The goods compartment of a hotel delivery robot, open toward a curved door that slides round it to the right. 2,000 a year.

Datum: robot's axis, top of the shelf beneath; door toward −y.
- Holds 10 kg and a box 230 × 220 × 240 mm high. Keeps in a litre of spilt drink. Wiped daily.
- M4 threads in the shelf: (±50, 50), (±25, −70), (−98, 85), (0, 112). The screws go in from inside the compartment, each with a nylon sealing washer 9 mm across under its head. An 8 mm hole in the shelf, on the axis, clears what remains of the sprue.
- Door mechanism moves beneath, up to 16.5 mm high. In front it comes in to radius 172, up to 73 mm high.
- Doorway: x ±128, from 67 mm up.
- Frame posts: faces at x −148 and y 140.
- A lid closes the top; moving parts start at 346 mm.
- The shut door's inner lip stands left of the doorway, out to x −132 low down and −146 at the top. Opening, it passes the right side at radius 182 low down, 189 at the top. Fingers must not get behind.

A spill decides the form: one tub without joints below its mouth. Only the six screw holes pierce its floor, and the sealing washers close them. The floor lies 24 mm above the shelf and the mouth starts 43 mm higher, so the tub holds about 3 litres.

It is moulded in ABS, which wipes clean, with 3 mm walls. They lean out by 0.75 degrees, so the mould opens upward, and a flat sheet can close the top. Inside it is 280 mm wide and 297 mm deep in the middle. With wall and draft it passes the posts by 0.8 mm. The front is round, to follow the door.

Six bosses, 21 mm high, carry the floor over the door mechanism. Ribs between them are only 2.5 mm deep, as there is no room for more.

The mouth is 254 mm wide. On its right, a fin reaches to within about 3 mm of the passing lip. On its left, the wall steps back round the lip of the shut door. Both close the way behind the door.

The part in FreeCAD (millimetres):

```python
"""Liner. A tub that keeps spills, open toward the door.
Here z counts from the ground under the robot; the shelf's top, the brief's datum, lies at z = 543."""

import math
import FreeCAD as App
import Part
from FreeCAD import Vector

WALL = 3
FAR, HIGH = 300, 1000           # beyond the tub on every side
DOOR_EDGE = ((132, 613), (137, 745), (147, 878))
SHELF_Z = 540
SHELF_T = 3
SHELF_TOP = SHELF_Z + SHELF_T
LINER_W, LINER_R, LINER_BACK, LINER_Z0, LINER_Z1, LINER_DRAFT, LINER_MOUTH = 280, 165, 132, 567, 884, 0.75, 254
FIN_Z, FIN_TIPS = 618, (-123, -128.5)  # fins close the gaps beside the mouth: y of the right one's tip, below and above
REVEAL = ((-136.5, -113, -132), (-151.5, -110, -142.5))  # the left one steps round the door's lip: x, root and tip, below and above
REVEAL_LEAN = 20
LINER_FEET = ((50, 50), (-50, 50), (25, -70), (-25, -70), (-98, 85), (0, 112))


def tan(a):
    return math.tan(math.radians(a))


def rounds(z, points, d, length, taper=0):
    """Round bosses upward from z; a positive taper narrows them away from it."""
    return [Part.makeCone(d / 2, d / 2 - length * tan(taper), length, Vector(x, y, z))
            for x, y in points]


def lofted(*sections):
    """The solid between polygons, each given as its height and its corners."""
    wires = []
    for z, corners in sections:
        points = [Vector(x, y, z) for x, y in corners]
        wires.append(Part.makePolygon(points + points[:1]))
    return Part.makeLoft(wires, True, True)


def liner_outline(grow, z):
    back_r, front_r = 40 + grow, 15 + grow
    # centres of the right corners' rounds
    bx, by = LINER_W / 2 - 40, LINER_BACK - 40
    fx = LINER_W / 2 - 15
    fy = -math.sqrt((LINER_R - 15) ** 2 - fx ** 2)
    a = math.atan2(fy, fx)
    pi = math.pi

    def at(x, y, r, angle):
        return Vector(x + r * math.cos(angle), y + r * math.sin(angle), z)

    def arc(x, y, r, start, end):
        return Part.Arc(at(x, y, r, start), at(x, y, r, (start + end) / 2), at(x, y, r, end)).toShape()

    def line(p, q):
        return Part.LineSegment(p, q).toShape()

    return Part.Wire([
        line(at(fx, fy, front_r, 0), at(bx, by, back_r, 0)),
        arc(bx, by, back_r, 0, pi / 2),
        line(at(bx, by, back_r, pi / 2), at(-bx, by, back_r, pi / 2)),
        arc(-bx, by, back_r, pi / 2, pi),
        line(at(-bx, by, back_r, pi), at(-fx, fy, front_r, pi)),
        arc(-fx, fy, front_r, pi, pi - a),
        arc(0, 0, LINER_R + grow, pi - a, 2 * pi + a),
        arc(fx, fy, front_r, a, 0),
    ])


def liner_body(grow):
    z = LINER_Z0 - grow
    spread = (LINER_Z1 - z) * tan(LINER_DRAFT)
    body = Part.makeLoft([liner_outline(grow, z), liner_outline(grow + spread, LINER_Z1)], True, True)
    return body.makeFillet(2 + grow, [e for e in body.Edges if e.CenterOfMass.z < z + 0.01])


def liner_mouth():
    x, z = LINER_MOUTH / 2, DOOR_EDGE[0][1] - 3
    corners = [(-x, z), (x, z), (x + 7, HIGH), (-x - 7, HIGH), (-x, z)]
    face = Part.Face(Part.makePolygon([Vector(px, -60, pz) for px, pz in corners]))
    mouth = face.extrude(Vector(0, -FAR, 0))
    lower = [e for e in mouth.Edges if e.CenterOfMass.z < z + 0.01 and abs(e.CenterOfMass.x) > 1]
    return mouth.makeFillet(6, lower)


def liner_reveal(grow, beyond=0):
    """The corner left of the mouth in which the shut door's lip stands."""
    mouth = 1 - LINER_MOUTH / 2
    return lofted(*[(z, [(x - grow, tip - beyond), (mouth, tip - beyond), (mouth, root + grow), (x - grow, root + grow - (mouth - x + grow) * tan(REVEAL_LEAN))])
                    for z, (x, root, tip) in zip((FIN_Z, LINER_Z1), REVEAL)])


def liner_fin():
    """Right of the mouth, out to the door's way."""
    x, root = LINER_MOUTH / 2, -100
    return lofted(*[(z, [(x - 1, tip), (x + WALL + lean, tip), (x + WALL + lean, root), (x - 1, root)])
                    for z, lean, tip in zip((FIN_Z, LINER_Z1), (0, 5), FIN_TIPS)])


under = LINER_Z0 - WALL
part = liner_body(WALL)
part = part.fuse(liner_fin()).removeSplitter()
part = part.fuse(liner_reveal(WALL)).removeSplitter()
part = part.cut(liner_reveal(0, 1))
part = part.cut(liner_body(0))
part = part.cut(liner_mouth())

ribs = []
for p in (-75, -25, 25, 75):
    ribs.append(Part.makeBox(2, 240, 2.5, Vector(p - 1, -120, under - 2.5)))
    ribs.append(Part.makeBox(240, 2, 2.5, Vector(-120, p - 1, under - 2.5)))
feet = rounds(SHELF_TOP, LINER_FEET, 9, under - SHELF_TOP, -1)
stub = rounds(SHELF_TOP, [(0, 0)], 5, under - SHELF_TOP, -1)  # the sprue's stub
part = part.multiFuse(ribs + feet + stub).removeSplitter()
part = part.cut(rounds(SHELF_TOP, LINER_FEET, 5.4, LINER_Z0 - SHELF_TOP, 0.6))

result = part.removeSplitter()
Part.show(result)
```
